Two of a small quadcopter's four rotors turn anticlockwise seen from above. This is their propeller.

1. It fits a plain 1 mm steel shaft that stands 5 mm out of the motor's face. The motor's housing reaches 1.2 mm above that face.
2. Each must lift 15.4 g in hover at about 21,000 rpm, and more at full throttle. The motor gives 1.0 mN m continuously.
3. The swept circle may be up to 60 mm across, and the top up to 9 mm above the motor's face.
4. When the craft is folded, another rotor's axis stands 12.8 mm away at the same height, and both propellers must find room.
5. Users change it by hand, without tools. It will hit walls and fingers.
6. 400,000 a year.

Hover power falls with diameter, so I use most of the circle: 55 mm. Two blades rather than three, because two can lie beside the neighbour's when folded.

PP bends in a strike instead of snapping, and moulds in one shot. The pitch falls from 22° at 9 mm radius to 11° at the tip, since the outer blade moves faster. The chord is widest at 15 mm radius: 7.5 mm, or 7.2 mm seen from above. The section is cambered, with a round nose and a trailing edge that tapers to 0.25 mm. It thickens from 0.8 mm near the tip to 1.2 mm at the root, where the bending is greatest.

The 3.6 mm hub has a blind 0.96 mm bore, 0.04 mm tight on the shaft, with a short lead-in. It ends level with the shaft's end, and the hub starts 1.6 mm above the motor's face, 0.4 mm clear of the housing. The lift at full throttle is still to be measured.

The two clockwise rotors take this propeller's mirror image on the same shaft, and without a mark nothing tells a user which is which. On a wrong motor it pushes down, and the craft tips over at take-off. So each blade has a letter A on its upper face, at 9 mm radius, 2 mm high and raised 0.15 mm; with one on both blades, the propeller stays balanced.

An A mirrors into an A, so I ask the mirror image's designer for a B of the same size in its place. The four arms are alike, so I ask the shell's designer for the matching letter on top of each arm's hinge, 5 mm from the hinge's axis toward the body, also 2 mm high and raised 0.15 mm: A at front right and rear left, B at the other two. Until the shell has them, a user can only go by the letter on the propeller that comes off.

The model, in FreeCAD:

```python
"""Propeller A, Z up. The origin lies on the shaft's axis at the shaft's end, 5 mm above the motor's face.
MOTOR_Z, BLADE_Z, PROP_HUB_Z and PROP_TOP_Z count from a level 6.8 mm below that face."""

import math
import FreeCAD as App
import Part
from FreeCAD import Vector

GRIP = 0.04  # interference of pressed seats
SIDES = (1, -1)
SHAFT_D, SHAFT_OUT = 1, 5
MOTOR_Z = 6.8  # front face
PROP_R = 27.5
BLADE_Z = 11.8
BLADE_CAMBER = 0.025  # fall of the section at 1 mm from its middle
BLADE = ((1, 1.3, 8, 1.2), (4, 2.4, 19, 1), (9, 3.2, 22, 0.9), (15, 3.6, 17, 0.85), (21, 3.35, 13, 0.82), (24.5, 2.65, 12, 0.8), (26.6, 1.6, 11, 0.8), (PROP_R, 0.45, 11, 0.3))
AEROFOIL = ((0, 0), (0.025, 0.5), (0.1, 0.88), (0.3, 1), (0.6, 1), (0.8, 0.92), (0.92, 0.56), (1, 0))
BLADE_LAND = 0.25  # what is left at the edges
PROP_HUB_D, PROP_HUB_Z, PROP_TOP_Z = 3.6, 8.4, 14.4
LETTER_RISE = 0.15
# Legs and bar of the A that tells this propeller from its mirror image; its top points to the blade's tip
LETTER_A = (
    [(8, -1), (8, -0.62), (9.53, 0), (8, 0.62), (8, 1), (10, 0.19), (10, -0.19)],
    [(8.45, -0.55), (8.8, -0.55), (8.8, 0.55), (8.45, 0.55)],
)


def lathe_profile(corners):
    """A half section (radius, z, corner radius) standing on the Z axis."""
    points = [Vector(x, 0, z) for x, z, _ in corners]
    runs = []
    for k, (_, _, radius) in enumerate(corners):
        corner = points[k]
        if radius:
            before = (corner - points[k - 1]).normalize()
            after = (points[(k + 1) % len(points)] - corner).normalize()
            half = before.getAngle(after) / 2
            reach, bulge = radius * math.tan(half), radius / math.cos(half) - radius
            runs.append([corner - before * reach, corner + (after - before).normalize() * bulge, corner + after * reach])
        else:
            runs.append([corner])
    edges = []
    for run, following in zip(runs, runs[1:] + runs[:1]):
        if len(run) == 3:
            edges.append(Part.Arc(*run).toShape())
        edges.append(Part.LineSegment(run[-1], following[0]).toShape())
    return Part.Face(Part.Wire(edges))


def blade_point(r, c, pitch, hand, height=0):
    """A point over the cambered, twisted middle face of the blade along +X; c runs toward +Y."""
    return Vector(r, c, height + hand * math.tan(math.radians(pitch)) * c - BLADE_CAMBER * c * c)


def blade_sections(hand):
    """Aerofoils from root to tip: cambered, with a round nose and a tapered trailing edge."""
    sections, shares = [], [math.sqrt(share) for share, _ in AEROFOIL]
    for r, half, pitch, thickness in BLADE:
        upper, lower = ([blade_point(r, hand * half * (1 - 2 * share), pitch, hand, way * (BLADE_LAND + (thickness - BLADE_LAND) * full) / 2) for share, full in AEROFOIL] for way in SIDES)
        faces = []
        for points in (upper, lower):
            curve = Part.BSplineCurve()
            curve.interpolate(Points=points, Parameters=shares)
            faces.append(curve.toShape())
        tail = Part.LineSegment(upper[-1], lower[-1]).toShape()
        nose = Part.LineSegment(lower[0], upper[0]).toShape()
        sections.append(Part.Wire([faces[0], tail, faces[1], nose]))
    return sections


def blade_letter(blade):
    """The letter, cut from a copy of the blade that lies LETTER_RISE higher, so that it follows the upper face."""
    strokes = []
    for stroke in LETTER_A:
        outline = Part.makePolygon([Vector(x, y, -2) for x, y in stroke + stroke[:1]])
        strokes.append(Part.Face(outline).extrude(Vector(0, 0, 4)))
    legs, bar = strokes
    return legs.fuse(bar).removeSplitter().common(blade.translated(Vector(0, 0, LETTER_RISE)))


hand = 1

low, top, bore = PROP_HUB_Z - BLADE_Z, PROP_TOP_Z - BLADE_Z, MOTOR_Z + SHAFT_OUT - BLADE_Z
hub = [(0, top, 0), (PROP_HUB_D / 2 - 0.1, top, 1.4), (PROP_HUB_D / 2, 0, 0), (PROP_HUB_D / 2 - 0.1, -1.2, 0), (PROP_HUB_D / 2 - 0.45, low, 0)]
hub += [(SHAFT_D / 2 + 0.2, low, 0), ((SHAFT_D - GRIP) / 2, low + 0.3, 0), ((SHAFT_D - GRIP) / 2, bore, 0), (0, bore, 0)]

origin, axis = Vector(0, 0, 0), Vector(0, 0, 1)
blade = Part.makeLoft(blade_sections(hand), True, False, False, 8)
letter = blade_letter(blade)
prop = lathe_profile(hub).revolve(origin, axis, 360)
prop = prop.fuse([blade, blade.rotated(origin, axis, 180)])
prop = prop.fuse([letter, letter.rotated(origin, axis, 180)])

result = prop
Part.show(result)
```
